- Purpose: holds cables inside a robot's elbow, where the main bundle enters the rolling forearm and a branch leaves for a motor.
- Datum: the elbow's open rear face and the roll axis, seen looking forward.
- Mounting: two M4 threads in the rear face, 50 mm right of the axis, one 5 below it and one 11 above. The opening's edge is 40 mm right of the axis.
- Main bundle, up to 12 mm: held 24 mm inside the face, about 9 right of the axis and 8 above, running forward.
- Motor branch: held 66 mm inside, about 21 right and 28 above.
- The bundle twists 200° each way beyond its hold. A tug of 20 N must not bend anything for good.
- Cable ties are used; no edge may cut a wire.
- Quantity: 600 a year.

Both holding points lie deep in the elbow, but a screwdriver reaches only the rear face. An angle solves that: the foot lies on the face and the upright reaches in through the opening.

I cut it from 3 mm DC01, bend it once at a 3 mm radius, tumble it so that the edges are smooth, and zinc plate it. The foot is 42 mm long, with its two holes 35 mm from the upright's far face, so it spans from the rim to the cables.

The upright splits into two tongues, 37 and 79 mm high, one for each hold. The longer stands 20 mm to the side of the shorter. Each has a 10 mm neck and a 16 mm wide tip, whose ears keep the tie from slipping off.

The long tongue stands beside the upright, on a bridge 10 mm high. A 20 N tug 52 mm above the bridge's middle twists it with 1,040 N mm, or about 43 MPa of shear. The tongue's own neck, 47 mm below the tug, bends with 940 N mm on 15 mm³, or 63 MPa. Mild sheet bears both.

CAD program (build123d, mm):

```python
"""Elbow bracket. z points forward, x right and y down. The elbow's rear face is z = 3, and the roll axis runs through x = -15, y = 3."""

import math
from collections import namedtuple
from build123d import *

CENTRE = (0, 0)
LEAD_IN, BACK_FACE = 0.5, 3  # chamfer of a fit; width of the back-facing cutter
PITCH = {3: 0.5, 4: 0.7, 5: 0.8, 6: 1.0, 8: 1.25, 12: 1.75}
TAP_DRILL = {3: 2.5, 4: 3.3, 5: 4.2, 6: 5.0, 8: 6.8, 12: 10.2}
CLEARANCE = {3: 3.4, 4: 4.5, 5: 5.5, 6: 6.6, 8: 9, 12: 13.5}
WAYS = {"+X": (1, 0, 0), "-X": (-1, 0, 0), "+Y": (0, 1, 0), "-Y": (0, -1, 0), "+Z": (0, 0, 1), "-Z": (0, 0, -1)}
Flat = namedtuple("Flat", "side level top centre size radius")  # a faced patch, cut from top down to level
Bore = namedtuple("Bore", "side level top centre d inner fit", defaults=(False,))  # inner: what is open in its floor
BackFace = namedtuple("BackFace", "side level d through centre", defaults=(CENTRE,))  # a seat for screw heads behind a wall, reached through its bore
Window = namedtuple("Window", "side level top centre size radius turn", defaults=(0,))  # an opening whose walls are milled
Groove = namedtuple("Groove", "side level top r heading width sweep")  # an arc about the axis, to each side of its heading
Notch = namedtuple("Notch", "side level top r heading width")  # cut into a rim from outside


def spot(side, level, u=0, v=0):
    return Vector({"X": (level, u, v), "Y": (u, level, v), "Z": (u, v, level)}[side[1]])


def on(side, level, point=CENTRE, turn=0):
    """A place on a face, with z pointing out of it."""
    return Location(Plane(spot(side, level, *point), spot(side, 0, *polar(1, turn)), WAYS[side]))


def polar(r, angle, centre=CENTRE):
    return centre[0] + r * math.cos(math.radians(angle)), centre[1] + r * math.sin(math.radians(angle))


def both(*points):
    """Each point and its mirror image across the first axis."""
    return [(u, s * v) for u, v in points for s in ((1, -1) if v else (1,))]


def mouths(holes, grip=0):
    """The places of the screws in these holes, over a piece of that thickness."""
    return [holes.slant * on(holes.side, holes.level, p) * Pos(0, 0, grip) for p in holes.points]


def drilled_depth(holes):
    return holes.depth + 2.5 * PITCH[holes.d] if holes.kind == "tap" else holes.depth


THICK_SHEET = 3
BEND_RADIUS = 3
HEEL = BEND_RADIUS + THICK_SHEET  # from a bracket's corner to where its flats begin
ELBOW_FOOT = (42, 28)
ELBOW_SCREWS = both((35, 8))
ELBOW_TONGUES = ((37, -5), (79, -25))  # length and place: one holds the main bundle beside the roll axis, the other the motor's branch


def outline(*corners):
    """A polygon; a third number at a corner is its radius."""
    with BuildSketch() as sketch:
        points = [c[:2] for c in corners]
        clockwise = sum(a[0] * b[1] - b[0] * a[1] for a, b in zip(points, points[1:] + points[:1])) < 0
        Polygon(*(points[::-1] if clockwise else points), align=None)
        for corner in corners:
            if len(corner) > 2:
                fillet(sketch.vertices().sort_by_distance((*corner[:2], 0))[0], corner[2])
    return sketch.sketch


def symmetric(*half):
    return outline(*half, *[(c[0], -c[1], *c[2:]) for c in half[::-1]])


def oblong(width, height, radius, centre=CENTRE, turn=0):
    with BuildSketch() as sketch:
        with Locations(centre):
            RectangleRounded(width, height, radius, rotation=turn)
    return sketch.sketch


def disc(d, centre=CENTRE):
    with BuildSketch() as sketch:
        with Locations(centre):
            Circle(d / 2)
    return sketch.sketch


def prism(sketch, low, high, taper=0, edge=0):
    """A sketch drawn up along z, with draft and a rounded top edge."""
    with BuildPart() as part:
        extrude(Pos(0, 0, low) * sketch, high - low, taper=taper)
        if edge:
            fillet(part.faces().sort_by(Axis.Z)[-1].edges(), edge)
    return part.part


def spun(*corners):
    """A section (r, z) revolved about z."""
    with BuildPart() as part:
        revolve(Plane.XZ * outline(*corners), Axis.Z)
    return part.part


def removed(cut):
    """The solids that a machined feature takes away."""
    if isinstance(cut, Flat):
        return [on(cut.side, cut.level, cut.centre) * prism(oblong(*cut.size, cut.radius), 0, abs(cut.top - cut.level) + 0.5)]
    if isinstance(cut, Window):
        return [on(cut.side, cut.level, cut.centre, cut.turn) * prism(oblong(*cut.size, cut.radius), 0, abs(cut.top - cut.level) + 0.5)]
    if isinstance(cut, BackFace):
        return [on(cut.side, cut.level, cut.centre) * prism(disc(cut.d), -BACK_FACE, 0)]
    if isinstance(cut, (Groove, Notch)):
        with BuildSketch() as slot:
            if isinstance(cut, Groove):
                SlotArc(Edge.make_circle(cut.r, start_angle=-cut.sweep, end_angle=cut.sweep), cut.width)
            else:
                SlotCenterPoint((cut.r + cut.width / 2, 0), (cut.r, 0), cut.width)
        return [on(cut.side, cut.level, turn=cut.heading) * prism(slot.sketch, 0, abs(cut.top - cut.level) + 0.5)]
    r = cut.d / 2
    if isinstance(cut, Bore):
        high, low = abs(cut.top - cut.level), -1 if cut.inner == cut.d else 0
        mouth = [(r, high - LEAD_IN), (r + LEAD_IN + 0.2, high + 0.2)] if cut.fit else [(r, high + 0.2)]
        return [on(cut.side, cut.level, cut.centre) * spun((0, low), (r, low), *mouth, (0, high + 0.2))]
    deep = drilled_depth(cut)
    end = [(TAP_DRILL[cut.d] / 2, -cut.depth), (TAP_DRILL[cut.d] / 2, -deep)] if cut.kind == "tap" else []
    hole = spun((0, 0), (r, 0), (r, -cut.depth), *end, (0, -deep))
    return [place * hole for place in mouths(cut)]


def pierced(sketch, *cutouts):
    with BuildSketch() as blank:
        add(sketch)
        add(list(cutouts), mode=Mode.SUBTRACT)
    return blank.sketch


def discs(d, points):
    return [disc(d, p) for p in points]


def tongue(root, tip):
    """Half the outline of a tongue along -x, whose ears keep the cable tie on."""
    return (root, 5, 2), (tip + 5, 5, 1), (tip + 5, 8, 1), (tip, 8, 2)


def angle_bracket(foot, upright, width, taps=()):
    """The foot lies along +x. The upright is drawn along -x, and is bent up about the heel."""
    with BuildPart() as part:
        extrude(foot, THICK_SHEET)
        extrude(Plane((0, 0, 0), (0, 0, -1), (1, 0, 0)) * upright, THICK_SHEET)
        with BuildSketch(Plane.XZ):
            with Locations((HEEL, HEEL)):
                Circle(HEEL)
                Circle(BEND_RADIUS, mode=Mode.SUBTRACT)
            Rectangle(HEEL, HEEL, align=(Align.MIN, Align.MIN), mode=Mode.INTERSECT)
        extrude(amount=width / 2, both=True)
        for holes in taps:
            add(removed(holes), mode=Mode.SUBTRACT)
    return part.part


def elbow_bracket_flats():
    (foot, width), (short, near), (long, far) = ELBOW_FOOT, *ELBOW_TONGUES
    root, half = 15 - short, width / 2
    tongues = [[(u, at + s * v, r) for u, v, r in tongue(root, -tip)[::s]] for tip, at in ((short, near), (long, far)) for s in (1, -1)]
    upright = outline((-HEEL, half), (root, half, 3), *tongues[0], *tongues[1], *tongues[2], *tongues[3][:-1], (-2 * HEEL, far - 5, 3), (-2 * HEEL, -half, 2), (-HEEL, -half))
    return pierced(symmetric((foot, half, 3), (HEEL, half)), *discs(CLEARANCE[4], ELBOW_SCREWS)), upright, width


result = angle_bracket(*elbow_bracket_flats())
```
